A dispenser's stroke ends when a stop on its sliding sleeve meets this ring from below. The ring also holds the glass cylinder in place. Heights are from the upper end of the guard tube round the glass.

- Guard: 27 mm outside, M27 × 1 external thread over its last 12 mm.
- Glass: 22 mm outside, 18.4 mm bore, ending level with the guard. A 19 × 2 mm O-ring lies on its end; nothing hard may press on the glass.
- Piston: 18.1 mm, with an 18.5 mm sealing lip; passes through the ring.
- Stop: 12 mm wide, 14.8 to 18.5 mm from the axis. It must land 10 mm below the guard's end, because this fixes the dose.
- A rail on the sleeve passes 18.5 mm from the axis.
- Load: 30 N upward at each stroke. It must not work loose.
- Steam at 121 °C; 20,000 a year.

The dose depends on where the lower face lies, so the ring needs a hard seat. An inner shoulder lands on the guard's end, exactly 10 mm above that face, and the thread fills the height between.

Above the shoulder, a recess 1.6 mm high squeezes the 2 mm O-ring by a fifth. The rubber holds the glass down and keeps the thread loaded against loosening.

The lower flange is 35 mm in diameter and 2.5 mm thick. The stop overlaps it by up to 2.7 mm, and the rail passes with 1 mm to spare. Above the flange the ring narrows to about 32 mm. The top opening is 19 mm at its narrowest and widens upward, which leads the piston in.

PP with 30% glass is stiffer than plain PP under repeated knocks and bears sterilising. The ring is injection moulded on an unscrewing core. Six shallow grooves outside take a mounting tool.

CAD program (CadQuery, mm):

```python
"""Stop ring. It seats on the guard's end, and holds the glass down through an O-ring, which also keeps its thread loaded.

Heights here are from the ring's lower face, 10 mm below the guard's end.
"""

import math
import cadquery as cq

PLAY = 0.3  # clearance, on the radius
BORE = 18.4
GUARD_D = 27
STOP_R, STOP_THREAD, STOP_LIP = 17.5, 10, 2
CORD = 2
SQUEEZED = 1.6
CUSHION_BORE = 19


def flutes(body, count, radius, low, high):
    """Grip scoops, whose floors run from the (r, z) point low through high."""
    dr, dz = high[0] - low[0], high[1] - low[1]
    floor = cq.Plane(origin=(low[0], 0, low[1]), xDir=(dz, 0, -dr), normal=(dr, 0, dz))
    scoop = cq.Workplane(floor).center(radius, 0).circle(radius).extrude(math.dist(low, high) + 1)
    for i in range(count):
        body = body.cut(scoop.rotate((0, 0, 0), (0, 0, 1), i * 360 / count))
    return body


r, recess, ceiling = GUARD_D / 2, CUSHION_BORE / 2 + CORD + PLAY, STOP_THREAD + SQUEEZED
top = ceiling + STOP_LIP
part = (
    cq.Workplane("XZ")
    .polyline([
        (r, 0),
        (STOP_R, 0),
        (STOP_R, 2.5),
        (r + 2.8, 3.5),
        (r + 2.6, top),
        (BORE / 2 + 1, top),
        (BORE / 2 + PLAY, ceiling + 0.5),
        (BORE / 2 + PLAY, ceiling),
        (recess, ceiling),
        (recess, STOP_THREAD),
        (r, STOP_THREAD),
    ])
    .close()
    .revolve(360, (0, 0, 0), (0, 1, 0))
    .faces(">Z")
    .edges(cq.selectors.RadiusNthSelector(-1))
    .fillet(1)
)
part = flutes(part, 6, 1.5, (r + 2, 4), (r + 1.7, top))  # for the mounting tool

result = part
```
